A folded sheet cover is screwed to a motor housing at two tabs, and under each tab there is a gap to fill: 4,000 pieces a year.

The gap is 2.5 mm high. The tab above is 1.5 mm sheet, 31 mm long along the motor. Two M4 screws pass through it into the housing, 15 mm apart and centred on that length. The housing's seat is 14 mm wide across the motor, with the screws in its middle. Its outer edge is rounded by 3 mm; at the inner edge a fillet rises, and the piece must not ride up on it. The screws are tightened fully, so the gap has to be filled by something that doesn't creep. It is visible from outside and gets dust and water.

A flat steel strip does this. DC01 sheet of 2.5 mm is exactly the height of the gap, so nothing has to be machined, and steel doesn't creep under the screws as a plastic spacer would. It is laser-cut, tumbled to take off the sharp edges and powder coated against the wet.

The strip is 31 mm long, like the tab, so the thin sheet is backed over its whole length. It is 13 mm wide on a 14 mm seat, which leaves 0.5 mm to the fillet. The corners have 1.5 mm radii.

Two 4.5 mm holes, 15 mm apart, give the M4 screws 0.25 mm of play all round. The strip is symmetrical, so it fits either side of the motor and either way up.

The part in CadQuery (millimetres):

```python
"""Clamp strip."""

import cadquery as cq

SHROUD_Z = 155
TAB_L = 31
TAB_SCREW_Z = (163, 178)
STRIP_T, STRIP_W, STRIP_R, STRIP_Z = 2.5, 13, 1.5, SHROUD_Z + TAB_L / 2  # clamp strip between tab and housing
M4_HOLE = 4.5

result = (
    cq.Workplane("XY")
    .box(TAB_L, STRIP_W, STRIP_T, centered=(True, True, False))
    .edges("|Z")
    .fillet(STRIP_R)
    .pushPoints([(z - STRIP_Z, 0) for z in TAB_SCREW_Z])
    .circle(M4_HOLE / 2)
    .cutThruAll()
)
```
